The top of an air valve's brass body, 30 mm across, has to be closed, and the closure must guide a 4.95 mm push rod with its own O-ring. From the body's top face down, the opening is 24.8 mm wide for 2 mm, then M24 × 1 to 8 mm depth. An O-ring of 22 mm bore and 1.5 mm cord seals it against up to 5.5 bar. The rod's collar stops against the closure's lower end, 7 mm below the top face, and a 10 mm push button on the rod stops level with that face. A ring nut with a 28.4 mm inner diameter must pass over everything. Yearly quantity: 900.

The closure is a screwed plug with a thin flange, turned from brass. The flange is 27 mm across, so it covers the 24.8 mm mouth and still lets the 28.4 mm nut over it.

The plug reaches 7 mm down, which puts the rod's upper stop where it is wanted and gives a guide of the same length. The 5 mm bore is chamfered below so that the rod's O-ring enters without being cut. In the 1.5 mm flange a 10.5 mm pocket lets the button down to the body's top face, its lower stop.

Under the flange a relief 2 mm wide and 0.8 mm deep ends the thread and holds the O-ring. From its 22.4 mm floor to the body's bore is 1.2 mm, so the ring is squeezed by 20%.

A hexagon wide enough to cover the mouth would measure at least 28.6 mm over its corners, too much for the nut. Two holes of 2.5 mm, 18 mm apart and 3 mm deep, take a pin spanner.

CAD program (build123d, mm):

```python
"""Bonnet."""

from build123d import *

EDGE = 0.5
RELIEF_W, RELIEF_DEPTH = 2, 0.8  # thread reliefs
PIN_HOLE = 2.5
BONNET_THREAD, BONNET_L, BONNET_D, BONNET_T, BONNET_PINS, PIN_DEPTH = 24, 7, 27, 1.5, 18, 3
GUIDE_D = 5
BUTTON_POCKET = 10.5
UP = (Align.CENTER, Align.CENTER, Align.MIN)
DOWN = (Align.CENTER, Align.CENTER, Align.MAX)


def rims(part, d, *heights):
    """The circular edges of diameter d at these heights."""
    return [e for e in part.edges().filter_by(GeomType.CIRCLE)
            if abs(2 * e.radius - d) < 0.01 and any(abs(e.arc_center.Z - z) < 0.01 for z in heights)]


def relief(d, z, depth=RELIEF_DEPTH, width=RELIEF_W):
    """The section of a groove in diameter d, from z upward."""
    with BuildSketch(Plane.XZ) as groove:
        with Locations((d / 2, z)):
            Rectangle(depth, width, align=(Align.MAX, Align.MIN))
    return groove.sketch


with BuildPart() as bonnet:
    Cylinder(BONNET_THREAD / 2, BONNET_L, align=DOWN)
    Cylinder(BONNET_D / 2, BONNET_T, align=UP)
    with Locations((0, 0, BONNET_T)):
        CounterBoreHole(GUIDE_D / 2, BUTTON_POCKET / 2, BONNET_T)
    chamfer(rims(bonnet, BONNET_THREAD, -BONNET_L) + rims(bonnet, GUIDE_D, -BONNET_L) + rims(bonnet, BONNET_D, BONNET_T), EDGE)
    revolve(relief(BONNET_THREAD, -RELIEF_W), Axis.Z, mode=Mode.SUBTRACT)
    with Locations((0, 0, BONNET_T)), PolarLocations(BONNET_PINS / 2, 2):
        Hole(PIN_HOLE / 2, PIN_DEPTH)

result = bonnet.part
```
